A walking exoskeleton holds its wearer's trunk in a soft corset that closes over the belly. This is the right flap; the left one closes on top of it.

Heights are from a waist line.

- The flap starts at the wearer's side, 157 mm behind the belly's front, rounds the waist and lies flat across 140 mm of the front.
- Two belts, 50 mm wide, are sewn to its side at −85 and +27 mm. Each draws it backward with up to 200 N.
- Three fastening tapes, 130 × 50 mm, are sewn to its front at −93, −23 and +47 mm.
- A 25 mm strap from the shoulder is sewn to its outside.
- It must spread the pull without folding, and follow waists of different shape.

80 a year, worn over clothes.

Waists differ, so the flap is cut flat and takes its curve as it is fitted. The developed length is 341 mm: 67 along the side, about 134 round the waist and 140 across the front.

It is 230 mm high at the side. The belts take 162 mm of that: the lower one lies along the bottom edge, and 68 mm stay free above the upper one. The front grows to 258 mm, more than the 190 mm that the three tapes span. Two belts at 200 N pull with 400 N. That enters over the belts' 2 × 50 mm of width, at 4 N per millimetre. Woven pack cloth bears 20 and more, so the cloth isn't the limit; folding is.

Against folding I use padded cloth 4 mm thick and quilt it. One seam runs 10 mm inside each long edge, and four cross the height: one at the side, two round the waist and one on the front. The flap then bends easily round the body but stays stiff from top to bottom. End corners are rounded to 16 mm so they don't dig in.

The part in CadQuery (millimetres):

```python
"""Belly flap right. The origin lies on the waist line, at the rear end of the side, on the outer face; x runs forward, y down and z toward the wearer."""

import cadquery as cq

SEAM, HEM = (1.2, 0.3), 5  # width and depth of the furrow that stitching draws into padded cloth, and half its distance from the flap's long edges
WRAP_T = 4
WRAP_R = 40
WRAP_FACET = 34
WRAP_SIDE = 67
WRAP_EDGES = (-120, 110)
WRAP_FRONT = (
    ("bend", 30, WRAP_R),
    ("flat", WRAP_FACET, (-104, 120)),
    ("bend", 30, WRAP_R),
    ("flat", WRAP_FACET, (-94, 137)),
    ("bend", 30, WRAP_R),
    ("flat", 70, (-90, 168)),
    ("flat", 70, (-90, 138)),
)
CORNER = 16

strip = (("flat", WRAP_SIDE, WRAP_EDGES), *WRAP_FRONT)


def walk(strip):
    """Each step of a strip with the place at its start and the edges at its start and end."""
    place, edges = cq.Location(), WRAP_EDGES
    for step in strip:
        if step[0] == "flat":
            yield step, place, edges, step[2]
            place, edges = place * cq.Location((step[1], 0, 0)), step[2]
        else:
            yield step, place, edges, edges
            height = WRAP_T + step[2]
            place = place * cq.Location((0, 0, height), (0, -step[1], 0)) * cq.Location((0, 0, -height))


def strip_lengths(strip, band, depth, short=0):
    """A band along a strip, so deep from its underside and so short of its ends; band gives its edges from the strip's."""
    body = cq.Workplane("XY")
    for k, (step, place, edges, ends) in enumerate(walk(strip)):
        (low, high), (end_low, end_high) = band(*edges), band(*ends)
        if step[0] == "flat":
            start = short if k == 0 else 0
            end = step[1] - (short if k == len(strip) - 1 else 0)
            part = (
                cq.Workplane("XY")
                .polyline([(start, low), (end, end_low), (end, end_high), (start, high)])
                .close()
                .extrude(depth)
            )
        else:
            height = WRAP_T + step[2]
            part = (
                cq.Workplane("YZ")
                .moveTo((low + high) / 2, depth / 2)
                .rect(high - low, depth)
                .revolve(step[1], (0, height), (-1, height))
            )
        body = body.union(part.val().moved(place))
    return body


hem = 2 * HEM
quilted = 4
half, depth = SEAM[0] / 2, SEAM[1]

piece = strip_lengths(strip, lambda low, high: (low, high), WRAP_T)
piece = piece.edges("|Z and <X").fillet(CORNER)
piece = piece.edges("|X and >Z").fillet(CORNER)

# furrows along the two long edges
for band in (
    lambda low, _: (low + hem - half, low + hem + half),
    lambda _, high: (high - hem - half, high - hem + half),
):
    piece = piece.cut(strip_lengths(strip, band, depth, short=hem))

# furrows across the middle of the quilted flats
flats = [(step, place) for step, place, _, _ in walk(strip) if step[0] == "flat"]
furrow = cq.Workplane("XY").box(2 * half, 1000, depth, centered=(True, True, False)).val()
for step, place in flats[:quilted]:
    piece = piece.cut(cq.Workplane(obj=furrow.moved(place * cq.Location((step[1] / 2, 0, 0)))))

result = piece
```
